The metal footplate of a walking brace needs a grip surface underneath, for wet pavements and indoor floors, under up to 1,000 N. Taking the ankle axis and the foot's centreline as datum, the plate is 112 mm wide and runs from 198 mm ahead to 62 mm behind, with corner radii of 44 mm at the toe and 20 mm at the heel; on the outer side an ear widens it to 86.5 mm from the centreline, from 84 mm ahead back to the heel, and slopes into the edge at 135 mm ahead. Eight lightening slots, 20 mm wide, run lengthwise through the plate; they leave it whole in a wedge under the arch that widens toward the outer side. Four button heads, 10.5 mm across and 3.3 mm high, stand below the plate 75.5 mm out, at 36, 21 and 6 mm ahead and 9 mm behind. Left and right together come to 120 a year, and every gram at the foot has to be swung.

Natural rubber grips rough ground even when it is wet, and a flat sheet can be laser cut without a mould and glued to the plate.

The sheet is 5 mm thick. The screw heads are 3.3 mm high, so they stay 1.7 mm clear of the floor, and 12 mm holes leave room round them.

The outline follows the plate, ear included, so no metal edge touches the ground first. Heel and ball do the work, so a window is cut under the arch. It is 22 mm long toward the inner side and 122 mm toward the outer, with 10 mm corner radii, and it saves about 24 cm³ of rubber. It lies where the plate has no slots, so the rubber still shuts them all, and about 150 cm² is left to glue. A strip 31 mm wide stays along the inner edge, and the ear keeps its rubber round the screws.

A plain face would trap a film of water on a smooth wet floor and could slide on it, so the floor side has grooves across the foot, 2 mm deep and 3 mm wide, one every 10 mm. They are open at the edges to let the water out, and 3 mm of rubber stays above them. The cut is lined up with the tread, so that the ribs between the screw holes stay at least 1.5 mm wide, and the last rib at the heel 2.5 mm. Soling sheet with such a tread can still be laser cut without a mould. The upper face is plain for the glue, so a sole can't be turned over for the other foot: left and right are cut as mirror images, 60 of each a year. The program draws the left one.

The part in CadQuery (millimetres):

```python
"""Sole of the left foot; the right's is its mirror image."""

import cadquery as cq

HIP_X = 165
BUTTON_HEAD = {3: 5.7, 4: 7.6, 5: 9.5, 6: 10.5}
TONGUE_TOP = 18.5
CHANNEL_TOP = 10
KNEE_X = HIP_X + CHANNEL_TOP - TONGUE_TOP
STIRRUP_Z = 5
STIRRUP_T = 20
UPRIGHT_W = 38
BASE_X = (-80, UPRIGHT_W / 2)
FOOT_X, FOOT_W, TOE_Y, HEEL_Y, TOE_R, HEEL_R = 96, 112, -198, 62, 44, 20
SOLE_T = 5
ARCH_Y = -58
ARCH_R = 10
SOLE_ARCH = ((-25, 22), (52, 122))
TREAD_W, TREAD_DEPTH, TREAD_Y = 3, 2, range(-192, 60, 10)  # grooves, placed to leave no thin rib between the screw holes or at the heel
STIRRUP_X = KNEE_X + STIRRUP_Z + STIRRUP_T / 2 - FOOT_X
STIRRUP_SCREWS = (-36, -21, -6, 9)
EAR_X = STIRRUP_X + STIRRUP_T / 2 + 1
EAR_Y = (-135, BASE_X[0] - 4)


def foot_plan(t):
    """From above; the toes point to -y."""
    return (
        cq.Workplane("XY")
        .center(0, (TOE_Y + HEEL_Y) / 2)
        .rect(FOOT_W, HEEL_Y - TOE_Y)
        .extrude(t)
        .edges("|Z").edges("<Y").fillet(TOE_R)
        .edges("|Z").edges(">Y").fillet(HEEL_R)
    )


def eared(t, screw_hole):
    """The left foot's outline with the ear that the stirrup stands on; turned over, it is the right's."""
    ear = (
        cq.Workplane("XY")
        .polyline([(FOOT_W / 2, EAR_Y[0]), (EAR_X, EAR_Y[1]), (EAR_X, HEEL_Y), (0, HEEL_Y)])
        .close()
        .extrude(t)
    )
    screws = (
        cq.Workplane("XY")
        .pushPoints([(STIRRUP_X, y) for y in STIRRUP_SCREWS])
        .circle(screw_hole / 2)
        .extrude(t)
    )
    return (
        foot_plan(t)
        .union(ear)
        .edges("|Z")
        .filter(lambda e: e.Center().x > FOOT_W / 2 + 1 or abs(e.Center().y - EAR_Y[0]) < 0.01)
        .fillet(8)
        .cut(screws)
    )


window = (
    cq.Workplane("XY")
    .polyline([(x, ARCH_Y - k * length / 2) for k in (1, -1) for x, length in SOLE_ARCH[::k]])
    .close()
    .extrude(SOLE_T)
    .edges("|Z")
    .fillet(ARCH_R)
)

# z = 0 is the floor side
treads = (
    cq.Workplane("XY")
    .pushPoints([(0, y) for y in TREAD_Y])
    .rect(2 * FOOT_W, TREAD_W)
    .extrude(TREAD_DEPTH)
)

result = eared(SOLE_T, BUTTON_HEAD[6] + 1.5).cut(window).cut(treads)
```
